This cross member closes the rear end of a small tracked robot's frame. Positions are measured sideways from the machine's middle.

- Two side rails, 20 mm square, butt against its front face. Each spans 80 to 100 mm from the middle, and their tops are level with its top.
- A round handle tube of 19 mm lies across its top at 120 mm on each side, and is joined to it there.
- A sheet console stands on the top and needs an M4 thread at 92 mm on each side. It comes off for service.
- Two people lift the machine. The handle then takes 400 N on its rear bar, 60 mm behind the member's middle, half on each side.
- The tracks run from 146 mm outward; stay inside 140 mm.
- Damp greenhouse air, for years. Plastic plugs with 3 mm heads close the member's ends.
- 40 a year.

The handle lies outside the rails, so the member must reach past them. I make it 260 mm long: its ends at 130 mm just cover the 19 mm handle tube at 120 mm and stay 16 mm off the tracks.

Square steel tube of 20 x 20 x 2 matches the rails, welds to them and needs only sawing and drilling. Lifting puts 200 N on an overhang of 30 mm, or 6 N m. Even through the nut holes that is only about 10 MPa. The handle's bar lies 60 mm behind, which twists each overhang with up to 12 N m, or 9 MPa of shear. Together they come to about 19 MPa, so strength doesn't set the wall.

A 2 mm wall is too thin for a lasting M4 thread. Two 6 mm holes at 92 mm take blind rivet nuts instead. They are countersunk to 7.2 mm, so that the nuts' heads lie flush and the console stands flat. The holes are drilled in a jig before welding, and the whole frame is powder coated afterward. The powder hardly reaches inside the tube. The plugs keep splashes out but aren't airtight, so the steel there will rust slowly. The wall can spare it: with half its thickness gone, lifting would still stress it under 40 MPa, and mild steel yields at 235. The plugs' heads end at 133 mm, still inside 140 mm.

CAD program (build123d, mm):

```python
"""Rear tube."""

from functools import cache
from build123d import *

SIDES = (-1, 1)  # left, right
RIVET_HOLE = 6
RIVET_HEAD = 7.2
TUBE = 20
TUBE_WALL = 2
TUBE_R = 3
POST_X = 120
FOOT_BOLT_X = 92
REAR_NUTS = [Pos(s * FOOT_BOLT_X, 0, TUBE / 2) for s in SIDES]


def box_section(plane, size, wall, radius):
    with BuildSketch(plane) as sketch:
        RectangleRounded(size, size, radius)
        if radius > wall:
            RectangleRounded(size - 2 * wall, size - 2 * wall, radius - wall, mode=Mode.SUBTRACT)
        else:
            Rectangle(size - 2 * wall, size - 2 * wall, mode=Mode.SUBTRACT)
    return sketch.sketch


def rivet_holes(places):
    with Locations(*places):
        CounterSinkHole(RIVET_HOLE / 2, RIVET_HEAD / 2, TUBE_WALL + 1, 90)


def cross_tube(half):
    with BuildPart() as tube:
        extrude(box_section(Plane.YZ, TUBE, TUBE_WALL, TUBE_R), amount=half, both=True)
    return tube.part


@cache
def make_rear_tube():
    with BuildPart() as tube:
        add(cross_tube(POST_X + TUBE / 2))
        rivet_holes(REAR_NUTS)
    return tube.part


result = make_rear_tube()
```
